Design the shaft of a 12 V motor that turns at up to 9,200 rpm. Zero is the mounting face, and rearward is plus.
- Front end at -15.5: a customer's pinion for 5 mm is pressed on, pulls sideways with 60 N at -10.5, and takes up to 0.4 N m.
- Ball bearing, bore 5, from -3.7 to 1.3, fitted tight.
- Spacer, bore 5.02, from 2.3 to 10.5, pushed on from the front.
- Steel core, bore 5.02, from 11 to 39, pushed on from the rear; it must pass on the full torque.
- Moulded commutator, bore 4.98 with a 0.3 chamfer at its front, from 39 to 63.1, pressed on from the rear. It would crack on a rough seat.
- Bronze bush, bore 5, from 64.8 to 69.8, running with oil.
- The rear end must be reachable through a boss that ends at 71, to back it while pinions go on.
- 500,000 a year.

Every bore is close to 5 mm, so the shaft is one wire with steps of hundredths, not shoulders. It is stainless 420, cut from wire, pointed and knurled, then hardened for the bush and ground all along.

Core and spacer have to slide over the ends and then bite. From 6 to 39 the knurl's crests stand at 5.10, which is 0.08 over their bores. The ends are smaller than 5.02 and let them pass. The knurl stops at 39 and runs out by 39.3, within the commutator's chamfer, so the brittle commutator presses on smooth steel of 5.00, with 0.02 of grip.

The ball bearing's seat is 5.005. The journal is 4.97 from 63.5 on, which leaves 0.03 for oil. The shaft ends at 71.3, just proud of the boss, and both ends have 0.5 chamfers.

The 60 N acts 9.3 mm from the bearing's middle: 558 N mm / 12.3 mm³ = 45 MPa, low for hardened steel.

The model, in CadQuery:

```python
"""Shaft. Its origin is the middle of its front end, 15.5 ahead of the mounting face; z points to the rear."""

import cadquery as cq

LEAD_IN = 0.3
BOSS_H = 4.5
SHAFT_D = 5
LIP_T = 0.8
BEARING_Z = LIP_T - BOSS_H
CORE_Z = 11
SHEET_T = 0.5
SHEETS = 56
CORE_L = SHEETS * SHEET_T  # the die gauges the strip and adds or drops sheets, to hold this within 0.25
CORE_END = CORE_Z + CORE_L
SHAFT_OUT, SHAFT_EDGE = 11, 0.5
SHAFT_END, KNURL_D, KNURL_Z, KNURL_END = 71.3, 5.1, 6, CORE_END  # the knurl's crests are ground to this size, and end at the commutator's front face, to run out within its chamfer
BEARING_SEAT_D = SHAFT_D + 0.005  # k5
JOURNAL_D, JOURNAL_Z = 4.97, 63.5  # runs in the bush
SHAFT_Z = -BOSS_H - SHAFT_OUT


r, length = SHAFT_D / 2, SHAFT_END - SHAFT_Z
seat, knurl = BEARING_SEAT_D / 2, KNURL_D / 2
steps = [(r, BEARING_Z - LEAD_IN), (seat, BEARING_Z), (seat, KNURL_Z - LEAD_IN), (knurl, KNURL_Z), (knurl, KNURL_END), (r, KNURL_END + LEAD_IN),
         (r, JOURNAL_Z - LEAD_IN), (JOURNAL_D / 2, JOURNAL_Z)]
shaft = (
    cq.Workplane("XZ")
    .polyline([(0, 0), (r, 0), *[(u, z - SHAFT_Z) for u, z in steps], (JOURNAL_D / 2, length), (0, length)])
    .close()
    .revolve(360, (0, 0, 0), (0, 1, 0))
    .faces("<Z or >Z")
    .edges()
    .chamfer(SHAFT_EDGE)
)

result = shaft
```
